- Cushions the wearer's calf in the metal cuff of a powered leg exoskeleton. The wearer can't feel pressure sores coming.
- The cuff is a U of 4 mm sheet, open to the front: 120 mm wide inside, 80 mm high, with 20 mm corner radii. Its back wall's inner face lies 124 mm behind the leg's centreline at the rearmost setting. A window 64 mm wide and 30 mm high is cut in the middle of that wall.
- The cuff is set forward or back by moving its screws from hole to hole in the outer side. Their heads stand 2.8 mm proud inside, behind the cushion. With the cuff set right back, the heads (9.5 mm across) sit 89 and 100.5 mm forward of the back wall's inner face; each step forward brings them 11.5 mm nearer to it. The straps' two tabs begin 106 mm forward of that face. Each is held by a like screw 112 mm forward of it, whose head stands 4.8 mm proud of the cuff. The outer side ends at 119 mm.
- Calf: about 100 mm wide.
- Load: the lower leg weighs 6 kg; in the swing, about 100 N on the back.
- It must come out for washing, and no strap pulls on it.
- Needed: 20 a year.

Closed-cell foam with a cloth face takes up little sweat and washes easily. The pad is cut flat from 8 mm sheet and bent into the cuff by hand, where self-adhesive hook tape holds it. No mould is needed.

Eight millimetres leaves about 5 mm of foam over the heads of the setting screws, which the pad covers at every setting. Inside the cuff it leaves 104 mm for the calf. The pad follows a 42 mm inside radius, rounder than the cuff's corners, so it bridges them and the limb never bears on a tight bend.

It is 114 mm high against the cuff's 80, so foam stands past both metal edges, by 15 mm at the top and 19 mm at the bottom. That foam has no metal behind it, nor has the foam over the window. Spread over the rest of the back, 100 N / (104 x 80 - 64 x 30 mm²) is about 16 kPa. The pad also stands clear of the cuff's corners, by up to 12 mm, and lies flat on the wall only over the middle 20 mm of its width, so the foam just above and below the window bears much more than that. Skin takes only about 4 kPa for hours on end; this load comes and goes with each step, but the skin must be looked at after every use.

The inner side runs 28 mm forward of the bends. On the outer side that is too short: with the cuff set right back, all four screw heads would lie bare ahead of the foam, as they reach about 55 mm forward of the bends. The two heads on the straps' tabs would lie bare at every setting, as they reach about 67 mm. So the outer side runs 70 mm forward, over the tabs and just past the cuff's front edge. Over the tabs' screws that leaves only about 3 mm of foam. All these screws are tightened before the pad goes in, and after washing the long side must go back on the outer side.

CAD program (CadQuery, mm):

```python
"""Calf pad.

The origin is at the front end of the outer side, on the face against the cuff: at the top edge on a right leg, at the bottom edge on a left one.
X runs rearward and Y toward the other leg.
"""

import cadquery as cq

CALF_T, CALF_REAR = 4, -128
CALF_PAD, CALF_PAD_T, CALF_PAD_START, CALF_PAD_END, CALF_R, CALF_GAP = (-194, -80), 8, -4, -46, 42, 20  # the outer side covers every screw head in the cuff
CALF_PAD_TURN = CALF_REAR + CALF_T + CALF_PAD_T + CALF_R

first = CALF_PAD_START - CALF_PAD_TURN
last = CALF_PAD_END - CALF_PAD_TURN
outer_r = CALF_R + CALF_PAD_T
rear = first + outer_r
across = 2 * outer_r + CALF_GAP

result = (
    cq.Workplane("XY")
    # outer face
    .lineTo(first, 0)
    .tangentArcPoint((rear, outer_r), relative=False)
    .lineTo(rear, outer_r + CALF_GAP)
    .tangentArcPoint((first, across), relative=False)
    .lineTo(first - last, across)
    # inner face
    .lineTo(first - last, across - CALF_PAD_T)
    .lineTo(first, across - CALF_PAD_T)
    .tangentArcPoint((rear - CALF_PAD_T, outer_r + CALF_GAP), relative=False)
    .lineTo(rear - CALF_PAD_T, outer_r)
    .tangentArcPoint((first, CALF_PAD_T), relative=False)
    .lineTo(0, CALF_PAD_T)
    .close()
    .extrude(CALF_PAD[1] - CALF_PAD[0])
)
```
